We need the wiping pad of a dry mop that trails behind a shop robot. Measure y from the robot's centre, minus to the rear, and z from the floor.

The pad hangs under a thin steel leaf. The leaf's underside is flat, 3 mm above the floor, from y = −125 to the rear; ahead of that it climbs at 14 degrees to z = 21.7 at y = −50. Two casters at (±93, −114) each sweep a circle of 75 mm. The robot's outline limits the pad to a radius of 182 mm.

Springs press the mop down with 8 N in all. It is towed forward over door sills of 5 mm and must not catch on them. It picks up dry dust. Hook-and-loop tape holds it to the leaf, and staff take it off to wash it. 1,000 a year, spares apart.

Felt 3 mm thick fills the space under the leaf and holds dry dust. It is cut flat on a steel-rule die, and its front part is pressed hot to the leaf's slope.

The casters decide the outline. They sweep back to y = −151.5, so the full width of 176 mm starts at −153 and ends on the 182 mm radius. Ahead of that only a tongue 44 mm wide runs forward between them.

The tongue climbs the ramp as far as y = −77, where its lower edge is 12 mm above the floor. A 5 mm sill crossed squarely therefore meets sloping felt and lifts the mop before it reaches a cut edge.

Crossed at a slant, a sill can still catch the pad. The front edges of the wide part lie on the floor, and their outer ends are 28 mm behind the foot of the ramp and 66 mm outside the tongue. Beyond 23 degrees from square (tan 23° = 28/66) a sill can reach such an end before the tongue is fully lifted. There the pad misses the brief, so the robot must be programmed to cross sills within 20 degrees of square.

About 5,000 mm² lies flat on the floor, so 8 N gives 1.6 kPa.

CAD program (build123d, mm):

```python
"""Mop pad. It runs up the leaf's ramp, so that a sill crossed squarely lifts it before it meets a cut edge."""

import math
from build123d import *

WALL = 3  # outer mouldings
THIN = 2.5  # inner mouldings
BODY_R = 190
SKIRT_Z = 19
MOP_Y, MOP_R, MOP_HALF, MOP_PAD_T, PAD_NOSE = -153, 182, 88, 3, 28  # the pad begins so far down the leaf's ramp
LEAF_T, LEAF_HALF, LEAF_END, LEAF_ROOT, LEAF_RAMP, LEAF_BEND = 0.3, 22, -36, -50, 14, 4
FAR = 500


def tan(degrees):
    return math.tan(math.radians(degrees))


def polar(r, degrees):
    return r * math.cos(math.radians(degrees)), r * math.sin(math.radians(degrees))


def outline(points, plane=Plane.XZ):
    """A closed outline; a third number rounds that corner."""
    with BuildSketch(plane) as sketch:
        Polygon(*[p[:2] for p in points], align=None)
        for x, y, r in [p for p in points if len(p) == 3]:
            fillet(sketch.vertices().sort_by_distance((x, y, 0))[0], r)
    face = sketch.sketch.face()
    return face if face.normal_at().dot(plane.z_dir) > 0 else -face


PAN_TOP = SKIRT_Z + WALL
CARRIER_TOP = PAN_TOP + THIN
PLATE_Z = MOP_PAD_T + LEAF_T
LEAF_HEEL = LEAF_ROOT - (PAN_TOP - PLATE_Z) / tan(LEAF_RAMP)


def mop_outline(front, z):
    """The wiping blade behind the casters, and the tongue that runs forward between them."""
    side = [(MOP_HALF, -BODY_R), (MOP_HALF, MOP_Y, 3), (LEAF_HALF, MOP_Y, 6), (LEAF_HALF, front, 3)]
    with BuildSketch(Plane.XY.offset(z)) as sketch:
        add(outline(side + [(-x, *rest) for x, *rest in side[::-1]], Plane.XY))
        Circle(MOP_R, mode=Mode.INTERSECT)
    return sketch.sketch


def mop_line(depth):
    """The side view of the leaf, so far under its upper face: root, ramp and sole, with the radii of the two bends."""
    shift, sole = depth * tan(LEAF_RAMP / 2), MOP_PAD_T + LEAF_T - depth
    return [(LEAF_END + 1, PAN_TOP - depth), (LEAF_ROOT + shift, PAN_TOP - depth, LEAF_BEND + LEAF_T - depth), (LEAF_HEEL + shift, sole, LEAF_BEND + depth), (-BODY_R, sole)]


def mop_layer(upper, lower):
    with BuildPart() as layer:
        extrude(mop_outline(LEAF_END, -1), CARRIER_TOP)
        extrude(outline(upper + lower[::-1], Plane.YZ), FAR, both=True, mode=Mode.INTERSECT)
    return layer.part


upper, lower = mop_line(LEAF_T), mop_line(LEAF_T + MOP_PAD_T)
start = Vector(upper[1][:2]) - polar(PAD_NOSE, LEAF_RAMP)
under = start + polar(MOP_PAD_T, LEAF_RAMP - 90)

result = mop_layer([(start.X, start.Y), *upper[2:]], [(under.X, under.Y), *lower[2:]])
```
